Design the moving jaw of a heavy pipe wrench for steel pipe of 27 to 89 mm. Take the adjusting nut's middle as datum. The jaw's shank passes through the nut, which is 30 mm long and has a 7 mm pitch trapezoidal thread with a 33 mm bore and 40.5 mm root, and then through a passage 21 mm wide between two spring strips, each 20.15 mm off the axis. The fixed jaw's face runs from 124 mm out and 36 mm off the axis to 116 mm out and 99 mm off.

With its face 162 mm out, the jaw takes 22 kN from the pipe at 64.5 mm off the axis, pulling straight away from the nut's middle. From there it must close 38 mm and open 48 mm. On the pull the jaw drives the pipe's surface toward the shank; on the return it has to slip. The user unscrews the jaw for cleaning. We make 10,000 a year, and it gets dropped.

Bending in the neck governs. Some 129 mm out, 22 kN acts on a 48 mm arm; a neck 39 mm deep and 16 mm thick, with rounded edges, sees about 345 MPa including tension. I drop forge the jaw in 42CrMo4 and harden it to 40 HRC, which yields near 1,100 MPa and stays tough.

The shank is 40 × 19 mm, flat so it can't turn in the passage. Only its edges are turned and threaded. A long flute in each flank leaves a 7 mm web and saves steel. The thread starts 70 mm out and runs to the rounded tail, so the nut keeps about four turns on the largest pipe. Nothing blocks the end, and the jaw unscrews.

The tooth pad widens to 33 mm. Its teeth, at 56 HRC and 4 mm pitch, have their steep flank toward the shank, the way the pipe is driven, and a shallow one that skips. An 8 mm radius relieves the corner above them. Forging draft is 7°, and 15° in the flutes.

The part in CadQuery (millimetres):

```python
"""Hook jaw."""

import math
import cadquery as cq

THREAD_D, PITCH, THREAD_DEPTH, THREAD_ANGLE = 40, 7, 4, 30
GROOVE_W = 2.6  # at the root, in shank and nut
THREAD_FROM, THREAD_TURNS = -70, 21  # on the shank
JAW_W, FORGE_DRAFT, FACE_STOCK, GRIND_STOCK = 33, 7, 3, 0.4
TEETH, TOOTH_PITCH, TOOTH_ANGLE, TOOTH_RAKE, TOOTH_LAND = 14, 4, 76, 26, 0.2
BACK_SLOPE = math.tan(math.radians(TOOTH_ANGLE - TOOTH_RAKE))
TOOTH_DEPTH = (TOOTH_PITCH - TOOTH_LAND) / (math.tan(math.radians(TOOTH_RAKE)) + BACK_SLOPE)
TOOTH_BACK = TOOTH_DEPTH * BACK_SLOPE
HOOK_T, HOOK_EDGE, HOOK_BACK, NECK_TO, NECK_Y, NOSE_Y = 16, 5, -214, -100, 19.5, -101
HOOK_FACE, HOOK_FIRST, THROAT_Y, THROAT_R = -162, -41.5, -34.5, 8
PAD_BACK, PAD_X, PAD_EDGE, PAD_BLEND = -181, HOOK_FACE + FACE_STOCK, 2, 5
HOOK_OUTLINE = [(NECK_TO, NECK_Y, 7), (HOOK_BACK, NECK_Y, 47), (HOOK_BACK, -62, 76), (PAD_BACK - 1, NOSE_Y, 12), (PAD_X, NOSE_Y, 7),
                (PAD_X, -27, 10), (-128, -NECK_Y, 60), (NECK_TO, -NECK_Y, 7)]
PAD_OUTLINE = [(PAD_BACK, NOSE_Y, 7), (PAD_X, NOSE_Y, 7), (PAD_X, -34, 30), (-151, -11, 11), (PAD_BACK, -8, 11)]
SHANK_FROM, SHANK_TO, SHANK_T, SHANK_STOCK, RIM_EDGE, RIM_END = -129, 74, 19, 1.2, 1, 9
FLUTE_W, FLUTE_WEB, FLUTE_DRAFT, FLUTE_EDGE = 22, 7, 15, 3
ALONG_SHANK = cq.Plane(origin=(0, 0, 0), xDir=(0, 0, 1), normal=(1, 0, 0))


def outline(corners):
    """Straight lines with rounded corners, closed."""
    points = [cq.Vector(x, y) for x, y, _ in corners]
    line = cq.Workplane("XY")
    for i, (_, _, radius) in enumerate(corners):
        corner = points[i]
        back = (points[i - 1] - corner).normalized()
        ahead = (points[(i + 1) % len(points)] - corner).normalized()
        half = back.getAngle(ahead) / 2
        start = corner + back * (radius / math.tan(half))
        end = corner + ahead * (radius / math.tan(half))
        middle = corner + (back + ahead).normalized() * (radius / math.sin(half) - radius)
        line = line.lineTo(start.x, start.y) if i else line.moveTo(start.x, start.y)
        line = line.threePointArc((middle.x, middle.y), (end.x, end.y))
    return line.close()


def new_edges(body, *parts):
    """The edges of the body that none of its parts had."""
    old = cq.Compound.makeCompound([e for part in parts for e in part.edges().vals()])
    return body.edges().filter(lambda e: cq.Vertex.makeVertex(*e.positionAt(0.5).toTuple()).distance(old) > 1e-4)


def off_parting(edges):
    return edges.filter(lambda e: e.BoundingBox().zmax > 1)


def thread_groove(root_d, depth, start, turns):
    """The turns of a trapezoidal groove that opens outward from its root, or inward if depth is negative."""
    mouth = GROOVE_W + 2 * abs(depth) * math.tan(math.radians(THREAD_ANGLE / 2))
    turn = (
        cq.Workplane("XZ")
        .moveTo(root_d / 2, -GROOVE_W / 2)
        .lineTo(root_d / 2 + depth, -mouth / 2)
        .lineTo(root_d / 2 + depth, mouth / 2)
        .lineTo(root_d / 2, GROOVE_W / 2)
        .close()
        .sweep(cq.Wire.makeHelix(PITCH, PITCH, root_d / 2), isFrenet=True)
        .val()
    )
    return [turn.moved(cq.Location(ALONG_SHANK) * cq.Location((0, 0, start + k * PITCH))) for k in range(turns)]


def tooth_gaps():
    """The gaps in a jaw face at X = 0, from Y = 0 down. The steep flanks look toward +Y."""
    gaps = cq.Workplane("XY")
    for k in range(TEETH):
        y = -k * TOOTH_PITCH
        gaps = gaps.moveTo(0, y).lineTo(-TOOTH_DEPTH, y - TOOTH_BACK).lineTo(0, y + TOOTH_LAND - TOOTH_PITCH).close()
    return gaps.extrude(JAW_W, both=True)


def hook_forging():
    hook = outline(HOOK_OUTLINE).extrude(HOOK_T / 2, taper=FORGE_DRAFT).faces(">Z").edges().fillet(HOOK_EDGE)
    pad = outline(PAD_OUTLINE).extrude(JAW_W / 2 + GRIND_STOCK, taper=FORGE_DRAFT).faces(">Z").edges().fillet(PAD_EDGE)
    head = hook.union(pad)
    head = off_parting(new_edges(head, hook, pad)).fillet(PAD_BLEND)

    shank_mid, shank_length = (SHANK_FROM + SHANK_TO) / 2, SHANK_TO - SHANK_FROM
    shank = (
        cq.Workplane("XY", origin=(shank_mid, 0, 0))
        .slot2D(shank_length, THREAD_D + 2 * SHANK_STOCK)
        .extrude(SHANK_T / 2, taper=FORGE_DRAFT)
        .faces(">Z").edges().fillet(RIM_EDGE)
    )
    flute_top = SHANK_T / 2 + RIM_EDGE
    flute = (
        cq.Workplane("XY", origin=(shank_mid, 0, flute_top))
        .slot2D(shank_length - 2 * RIM_END, FLUTE_W)
        .extrude(FLUTE_WEB / 2 - flute_top, taper=FLUTE_DRAFT)
        .faces("<Z").edges().fillet(FLUTE_EDGE)
    )
    blank = head.union(shank)
    half = new_edges(blank.cut(flute), blank, flute).fillet(RIM_EDGE)
    return half.union(half.mirror("XY"))


# the pad's sides are ground
hook = hook_forging().intersect(cq.Workplane("XY").box(-3 * HOOK_BACK, -3 * NOSE_Y, JAW_W))

# the shank's edges are turned and threaded
hook = hook.cut(
    cq.Workplane("YZ", origin=(SHANK_FROM, 0, 0))
    .circle(THREAD_D)
    .circle(THREAD_D / 2)
    .extrude(SHANK_TO - SHANK_FROM + 1)
)
for turn in thread_groove(THREAD_D - 2 * THREAD_DEPTH, THREAD_DEPTH + 0.5, THREAD_FROM, THREAD_TURNS):
    hook = hook.cut(turn)

# jaw face and throat
hook = hook.cut(
    cq.Workplane("XY", origin=(HOOK_FACE + THROAT_R, NOSE_Y, 0))
    .slot2D(2 * (THROAT_Y - NOSE_Y) + 2 * THROAT_R, 2 * THROAT_R, 90)
    .extrude(JAW_W, both=True)
)
hook = hook.cut(tooth_gaps().translate((HOOK_FACE, HOOK_FIRST, 0)))

result = hook
```
